- Upper surface of a drone's right wing panel.
- Datum: x aft from the nose, y outboard from the centre line, z from the chord plane.
- Section NACA 3412. At y 103 the leading edge is at x 338 and the chord 272; at y 1120, x 398 and 183. Root rib flange ends at y 104.2; tip joins at y 1120.
- Lower skin meets it on the chord plane. Ribs, spars and stringers are bonded inside.
- Aileron from y 621.5 to 1117.5, hinged at 79% of chord, nose radius about 6 mm, moving ±20°.
- Access from above: two M4 screws with 7.6 mm heads at y 396, x 406.1 and 536.6; a 9 mm push button at x 409, y 110.2.
- Loads: 232 N of lift on the panel; 32 N m of twist inboard of y 396.
- Sun, rain, -20 to 45 °C.
- 100 a year.

The outside shape matters most, so the skin is formed in a hollow tool, where the sheet's outer face takes the tool's form. ASA stands weather, and one tool is affordable at 100 a year.

The skin is 1 mm thick. At y 396 the closed wing section encloses about 4,950 mm². The twist gives 32,000 / (2 × 4,950 × 1) = 3.2 MPa of shear, which is small. Between its supports the sheet relies on the stringers.

The lip ahead of the aileron thins to 0.85 mm. The skin ends 4.5 mm ahead of the hinge line, over the aileron's round nose, and the bay's inboard corner has a 2 mm radius; at the tip the bay is open. The lower edge stops 0.09 mm above the chord plane for the adhesive. Holes of 9 mm pass the screw heads, and one of 9.8 mm lets the button move freely.

CAD program (build123d, mm):

```python
"""Right upper skin."""

import math
from bisect import bisect
from functools import cache
from build123d import *

CUT = Mode.SUBTRACT
BOND, FILLED = 0.1, 0.18  # lines of toughened acrylic adhesive: in a seat, and against the free side of a formed skin
SPAN = 2500
ROOT_Y, TIP_Y = 103, 1120  # root fairings and tips are pieces of their own
ROOT_GAP, ROOT_FLANGE = 0.2, 1
SKIN, SKIN_LIP = 1, 0.85
SKIN_START = ROOT_Y + ROOT_GAP + ROOT_FLANGE + BOND
JOINER_X = 432
WING_Z, INCIDENCE = 204.5, 2.5
WING_ROWS = [(ROOT_Y, 338, 272, 0), (TIP_Y, 398, 183, 0)]  # y, leading edge, chord, rise
REAR_SPAR = 0.68
AILERON_BAY, AILERON_HINGE = (619, TIP_Y), 0.79
AILERON_GAP = 2.5  # at each end: in the sun the nylon aileron grows, and its carbon-stiffened bay does not
AILERON_SPAN = (AILERON_BAY[0] + AILERON_GAP, AILERON_BAY[1] - AILERON_GAP)
AILERON_DROOP = 8
AILERON_HORN_Y = 670
COVE = 4.5  # the skins end this far ahead of the hinge
BOOM_Y = 396
BOOM_SCREWS = [(407, 35), (537, 20)]  # x, length
SADDLE_TOP = 195.8
BOOM_FOOT = (14, 36, 5)  # length, width and corner of the wing's two feet on the saddle
PILLAR_Z = 159.5
PILLAR_PILOT = 2
PILLAR_LENGTH = SADDLE_TOP + PILLAR_PILOT - PILLAR_Z
SCREW_REACH = 11
BAY_CENTRE = (474, -42.5)
WING_LATCH = (409, 15)
BUTTON_D = 9
BUTTON_IN = 7
SERVO_X = -62
SERVO_Z = -1
SERVO_ARM = 17
HORN = 22
BALL_OFF = 4
ARM_T = 3  # servo arm and horn, each clamped between a ball stud and its nut
SERVO_LUGS, SERVO_LUG_Y = (-11.5, 25.5), -25.5
COVER, COVER_AT, COVER_T = (49, 54), (-55, -21.5), 1
COVER_SCREWS = [(12, -23), (12, 23)]
PUSHROD = 45
BIG_PLUG = (34, 11, 12)


def smooth(rows, at, warp=float):
    """The row at a station, on curves that pass through the given rows and never overshoot them."""
    stations = [warp(r[0]) for r in rows]
    k = min(max(bisect(stations, warp(at)) - 1, 0), len(rows) - 2)

    def rate(i):
        return [(b - a) / (stations[i + 1] - stations[i]) for a, b in zip(rows[i][1:], rows[i + 1][1:])]

    def slope(i):
        if i in (0, len(rows) - 1):
            return rate(max(i - 1, 0))
        return [2 * p * q / (p + q) if p * q > 0 else 0 for p, q in zip(rate(i - 1), rate(i))]

    h = stations[k + 1] - stations[k]
    t = (warp(at) - stations[k]) / h
    return [(1 + 2 * t) * (1 - t) ** 2 * a + t * (1 - t) ** 2 * h * p + t * t * (3 - 2 * t) * b + t * t * (t - 1) * h * q
            for a, b, p, q in zip(rows[k][1:], rows[k + 1][1:], slope(k), slope(k + 1))]


def steps(start, end, count):
    return [start + (end - start) * k / count for k in range(count + 1)]


def curve(points):
    return Edge.make_spline([Vector(p) for p in points], parameters=list(range(len(points))))


def closed(edge, *corners):
    """A curve closed by straight lines through the corners."""
    path = [edge @ 1, *corners, edge @ 0]
    return Wire([edge, *(Edge.make_line(a, b) for a, b in zip(path, path[1:]))])


class Panel:
    """A flying surface along y with a NACA four-digit section; rows are (y, leading edge, chord, rise)."""

    def __init__(self, rows, thickness, camber=0.0, edge=2.2, slim=False):
        self.rows, self.thickness, self.camber, self.edge = rows, thickness, camber, edge
        self.slim = slim  # its nose is too sharp for an even wall, and is left thicker

    def point(self, y, v, depth=0.0):
        """v runs from -1 at the lower trailing edge round the nose to 1; its square is the share of the chord."""
        lead, chord, rise = smooth(self.rows, y)

        def skin(w, wall=0.0):
            u = w * w
            half = 5 * self.thickness * chord * (0.2969 * abs(w) - 0.126 * u - 0.3516 * u ** 2 + 0.2843 * u ** 3 - 0.1036 * u ** 4) + u * self.edge / 2
            mean = self.camber * chord * ((0.8 * u - u * u) / 0.16 if u < 0.4 else (0.2 + 0.8 * u - u * u) / 0.36)
            if wall:
                half -= wall * math.tanh(half / (1.5 * wall))
            return Vector(lead + u * chord + 1.2 * wall * (1 - u) ** 6, y, rise + mean + math.copysign(half, w))

        if self.slim and depth > 0:
            return skin(v, depth)
        along = (skin(v + 1e-4) - skin(v - 1e-4)).normalized()
        return skin(v) + Vector(along.Z, 0, -along.X) * depth

    def share(self, x, y):
        lead, chord, _ = smooth(self.rows, y)
        return (x - lead) / chord

    def over(self, x, y, side, depth=0.0):
        """The point of the upper (1) or lower (-1) surface at x, y."""
        return self.point(y, side * math.sqrt(self.share(x, y)), depth)

    def middle(self, y, share):
        return (self.point(y, math.sqrt(share)) + self.point(y, -math.sqrt(share))) / 2

    def section(self, y, depth=0.0, share=1.0):
        return closed(curve([self.point(y, v * math.sqrt(share), depth) for v in steps(-1, 1, 36)]))

    def body(self, stations, depth=0.0, share=1.0):
        return Solid.make_loft([self.section(y, depth, share(y) if callable(share) else share) for y in stations])

    def half(self, stations, side, depth=0.0, skirt=0):
        """What lies above or below the chord plane; skirt: it runs on past that plane with draft."""
        sections = []
        for y in stations:
            last = math.sqrt(1 - depth / smooth(self.rows, y)[1])
            lip = depth * SKIN_LIP / SKIN if y > AILERON_BAY[0] else depth
            wall = [(0, depth), (REAR_SPAR, depth), (REAR_SPAR + 0.08, lip), (1, lip)]
            points = [self.point(y, side * v, *smooth(wall, v * v)) for v in steps(0, last, 18)]
            heel = Vector(points[-1].X + 0.2 * skirt, y, -side * skirt)
            sections.append(closed(curve(points), heel, *([points[0] - Vector(0.2 * skirt, 0, side * skirt)] if skirt else [])))
        return Solid.make_loft(sections, ruled=True)


WING = Panel(WING_ROWS, 0.12, 0.03)  # NACA 3412


def frame(origin, x, z):
    return Location(Plane(Vector(origin), x_dir=Vector(x), z_dir=Vector(z)))


def spot(place, x=0, y=0, z=0):
    return (place * Pos(x, y, z)).position


def way(place, x, y, z):
    return spot(place, x, y, z) - place.position


DOWN = Rot(180, 0, 0)
AFT = Rot(0, 90, 0)
ON_WING = Pos(JOINER_X, 0, WING_Z) * Rot(0, INCIDENCE, 0) * Pos(-JOINER_X, 0, 0)
ON_BOOM = Pos(0, BOOM_Y, 0)
BAY_AT = Pos(*BAY_CENTRE, 0) * Rot(0, 0, 90)  # in the boom's place; x points to the boom
BOOM_SOCKET_AT = ON_BOOM * BAY_AT * Pos(0, 0, SADDLE_TOP + ROOT_GAP) * DOWN


def boom_screw_seat(x, length):
    """Under the head of a boom screw, on its crush sleeve."""
    return Pos(x, BOOM_Y, PILLAR_Z + PILLAR_LENGTH + length - SCREW_REACH)


class Control:
    """A hinged surface with its servo and linkage. Its own place has x aft, y along the hinge and the ball links at y = 0."""

    def __init__(self, panel, span, hinge, horn_y, droop):
        self.panel, self.span, self.droop = panel, span, droop
        self.ends = [panel.middle(y, panel.share(x, y)) for x, y in zip(hinge, span)]
        self.axis = (self.ends[1] - self.ends[0]).normalized()
        aft = self.axis.cross(Vector(0, 0, 1)).normalized()
        self.place = frame(self.hinge(horn_y), aft, aft.cross(self.axis))
        self.drooped = self.place * Rot(0, droop, 0) * self.place.inverse()
        # the four-bar: the arm stands square with the surface in line
        link = math.hypot(SERVO_X, SERVO_Z - SERVO_ARM + HORN)
        horn = spot(Rot(0, droop, 0), z=-HORN)
        reach = horn - Vector(SERVO_X, 0, SERVO_Z)
        turn = math.atan2(reach.Z, reach.X) - math.acos((SERVO_ARM ** 2 + reach.length ** 2 - link ** 2) / (2 * SERVO_ARM * reach.length))
        arm = Vector(math.cos(turn), 0, math.sin(turn))
        ball = Vector(SERVO_X, 0, SERVO_Z) + arm * SERVO_ARM
        shaft = Vector(SERVO_X, -BALL_OFF - ARM_T / 2, SERVO_Z)
        self.servo = self.place * frame(shaft, (1, 0, 0), (0, 1, 0))
        self.output = self.place * frame(shaft, arm, (0, 1, 0))
        self.links = [self.place * frame(a, b - a, (0, 1, 0)) for a, b in ((ball, horn), (horn, ball))]
        self.rod = self.links[0] * Pos((link + PUSHROD) / 2, 0, 0) * AFT
        self.lug_screws = [self.place * Pos(SERVO_X + x, SERVO_LUG_Y, SERVO_Z - 1) * DOWN for x in SERVO_LUGS]
        # the cover's seat lies flat in the lower skin
        under = [spot(self.place, COVER_AT[0] + dx, COVER_AT[1] + dy) for dx, dy in ((0, 0), (-15, 0), (15, 0), (0, -15), (0, 15))]
        mid, front, back, inner, outer = (panel.over(p.X, p.Y, -1, COVER_T + 0.4) for p in under)
        self.seat = frame(mid, back - front, (back - front).cross(outer - inner))
        self.cover_screws = [self.seat * Pos(x, y, -COVER_T) * DOWN for x, y in COVER_SCREWS]

    def hinge(self, y):
        return self.ends[0] + self.axis * ((y - self.span[0]) / self.axis.Y)

    def radius(self, y):
        hinge = self.hinge(y)
        return 0.97 * (self.panel.over(hinge.X, y, 1).Z - hinge.Z)

    def section(self, y, depth=0.0):
        """A round nose on the hinge, and the panel's own surfaces from there to the trailing edge."""
        hinge, radius = self.hinge(y), self.radius(y) - depth
        start = self.panel.share(hinge.X + 1, y)
        end = start + 0.68 * (1 - start) if depth else 1
        upper, lower = ([self.panel.point(y, side * math.sqrt(u), depth) for u in steps(start, end, 4)] for side in (1, -1))
        nose = Edge.make_three_point_arc(lower[0], hinge - Vector(radius, 0, 0), upper[0])
        return Wire([nose, curve(upper), Edge.make_line(upper[-1], lower[-1]), curve(lower[::-1])])

    def body(self, start, end, depth=0.0):
        return Solid.make_loft([self.section(y, depth) for y in steps(start, end, 4)], ruled=True)

    def wire(self, start):
        return frame(self.hinge(start), way(self.place, 1, 0, 0), self.axis)


AILERON = Control(WING, AILERON_SPAN, [WING.middle(y, AILERON_HINGE).X for y in AILERON_SPAN], AILERON_HORN_Y, AILERON_DROOP)
HERE = Location()


def bar(x, y, z, place=HERE):
    """A box between two values of each coordinate."""
    return Solid.make_box(x[1] - x[0], y[1] - y[0], z[1] - z[0]).moved(place * Pos(x[0], y[0], z[0]))


def plus_minus(half):
    return -half, half


SKIN_STATIONS = steps(SKIN_START, TIP_Y, 16)


def aileron_cutout():
    """The corners of the aileron's bay in the skins."""
    inner, outer = (AILERON.hinge(y) for y in (AILERON_BAY[0], TIP_Y + 20))
    return [(inner.X - COVE, inner.Y), (640, inner.Y), (640, outer.Y), (outer.X - COVE, outer.Y)]


def skin_holes():
    """Round holes of the upper skin as (x, y, diameter): boom screws and latch button."""
    screws = [(spot(ON_WING.inverse() * boom_screw_seat(*screw), z=4).X, BOOM_Y, 9) for screw in BOOM_SCREWS]
    return [*screws, (WING_LATCH[0], ROOT_Y + ROOT_GAP + BUTTON_IN, BUTTON_D + 0.8)]


def skin_windows():
    """Windows of the lower skin as (x, y, length, width, turn, corner): servo cover, boom socket and the hardpoint's feet."""
    seat, socket, aft = AILERON.seat.position, (ON_WING.inverse() * BOOM_SOCKET_AT).position, way(AILERON.seat, 1, 0, 0)
    return [(seat.X, seat.Y, COVER[0] + 0.8, COVER[1] + 0.8, math.degrees(math.atan2(aft.Y, aft.X)), 3),
            (socket.X, socket.Y, BIG_PLUG[1] + 2, 1.3 * BIG_PLUG[0] + 2, 0, 2.5),
            *((spot(ON_WING.inverse(), x, 0, SADDLE_TOP).X, BOOM_Y, BOOM_FOOT[0] + 1, BOOM_FOOT[1] + 1, 0, BOOM_FOOT[2]) for x, _ in BOOM_SCREWS)]


@cache
def wing_skin(side):
    with BuildPart() as skin:
        add(WING.half(SKIN_STATIONS, side))
        add(WING.half([SKIN_START - 5, *SKIN_STATIONS[1:-1], TIP_Y + 5], side, SKIN, skirt=2), mode=CUT)
        with BuildSketch() as cuts:
            Polygon(*aileron_cutout(), align=None)
            fillet(cuts.vertices(), 2)
            for x, y, diameter in skin_holes() if side > 0 else ():
                with Locations((x, y)):
                    Circle(diameter / 2)
            for x, y, length, width, turn, corner in skin_windows() if side < 0 else ():
                with Locations((x, y)):
                    RectangleRounded(length, width, corner, rotation=turn)
        extrude(amount=40, both=True, mode=CUT)
        add(bar((300, 640), (0, SPAN), plus_minus(FILLED / 2)), mode=CUT)
    return skin.part


result = wing_skin(1)
```
